A servo motor's angle is read from a glass disc on the rear end of its shaft. This part joins disc and shaft. z = 0 is the shaft's end face, z rearward.

- Shaft stub: 5.996 mm across, 6 mm long, with an M3 thread on the axis. A fixed 12 mm bore surrounds it up to z -1.5.
- Glass disc: 32 mm outside, 12 mm bore, lying from z 2 to 3. It is read at a radius of 12.5 mm, and the whole angle error allowed is two arc minutes. It is centred under a microscope.
- Ring magnet: 14 x 9 x 1 mm, between the disc and a circuit board whose underside is at z 5.8.
- The reading head starts at radius 10, z 3.7.
- A hex key comes in through a 4 mm hole in the board, on the axis.
- 6,000 rpm, 95 °C; 100,000 a year.

Two arc minutes at a radius of 12.5 mm is 0.007 mm, so the disc's tracks must run true to the bore. The microscope sees to that, not the seat. The hub is turned from 6061 bar. The disc lies under its 16 mm flange, which lets the flange's face and the 6 mm bore be cut from the same side in one chucking, so that the disc lies square to the shaft.

The bore has 0.004 mm of play on the stub, worth at most 0.55 arc minutes. The disc's seat is 11.7 mm, 0.3 mm under the glass bore. That leaves room to centre the tracks before the glue cures, and for the aluminium to grow more than the glass when warm.

A 1.5 mm web rests on the shaft's end and takes the M3 screw. Its head sinks into a 6.3 mm pocket, below the board. An 8.92 mm spigot on top centres the ring magnet, which ends 0.8 mm under the board. The 10 mm shank clears the fixed bore by 1 mm all round.

The part in build123d (millimetres):

```python
"""Encoder hub. z = 0 lies 3.5 mm in front of the shaft's end face, which is at HUB_FLOOR; z runs rearward."""

from build123d import *

EDGE = 0.3  # broken edges and lead-ins
SLIP = 0.04  # play of a spigot, taken off the spigot
CLEAR = {2: 2.4, 2.5: 2.9, 3: 3.4, 5: 5.5}
FLANGE_T = 7
SPIGOT_H = 3
FRAME_L = 60
FRAME_END = FLANGE_T + FRAME_L
STUB_D = 6
STUB_END = 81.5
STUB_M = 3
BRACKET_T = 8
HEAD_ROOM = 6.3
DECK_Z = BRACKET_T + SPIGOT_H
ENCODER_Z = FRAME_END + DECK_Z
HUB_D, HUB_Z, HUB_WEB, HUB_FLANGE_D, HUB_FLANGE_T = 10, -1, 1.5, 16, 1
DISC_PLAY = 0.3  # on the diameter: room to centre the tracks, and for the warm hub to grow inside the glass
DISC_BORE = 12
DISC_T = 1
DISC_Z = 5.5
COUNT_MAGNET_BORE = 9
COUNT_MAGNET_T = 1


def half_section(points):
    """(radius, z) points, to be revolved about z."""
    with BuildSketch(Plane.XZ) as section:
        Polygon(*points, align=None)
    return section.sketch


HUB_FLOOR = STUB_END - ENCODER_Z
HUB_FLANGE_Z = (DISC_Z + DISC_T, DISC_Z + DISC_T + HUB_FLANGE_T)
HUB_TOP = HUB_FLANGE_Z[1] + COUNT_MAGNET_T
DISC_SEAT_R = (DISC_BORE - DISC_PLAY) / 2
MAGNET_SEAT_R = COUNT_MAGNET_BORE / 2 - SLIP
HUB_BACK_PROFILE = [(HUB_D / 2 - EDGE, HUB_Z), (HUB_D / 2, HUB_Z + EDGE), (HUB_D / 2, HUB_FLOOR), (DISC_SEAT_R, DISC_Z - EDGE), (DISC_SEAT_R, HUB_FLANGE_Z[0]),
                    (HUB_FLANGE_D / 2, HUB_FLANGE_Z[0])]
HUB_SEAT_PROFILE = [(MAGNET_SEAT_R - EDGE, HUB_TOP), (MAGNET_SEAT_R, HUB_TOP - EDGE), (MAGNET_SEAT_R, HUB_FLANGE_Z[1]), (HUB_FLANGE_D / 2, HUB_FLANGE_Z[1])]
HUB_BORE_PROFILE = [(STUB_D / 2 + EDGE, HUB_Z), (STUB_D / 2, HUB_Z + EDGE), (STUB_D / 2, HUB_FLOOR), (CLEAR[STUB_M] / 2, HUB_FLOOR)]
HUB_HEAD_PROFILE = [(HEAD_ROOM / 2, HUB_TOP), (HEAD_ROOM / 2, HUB_FLOOR + HUB_WEB), (CLEAR[STUB_M] / 2, HUB_FLOOR + HUB_WEB)]

with BuildPart() as hub:
    revolve(half_section([*HUB_BACK_PROFILE, *HUB_SEAT_PROFILE[::-1], *HUB_HEAD_PROFILE, *HUB_BORE_PROFILE[::-1]]), Axis.Z)

result = hub.part
```
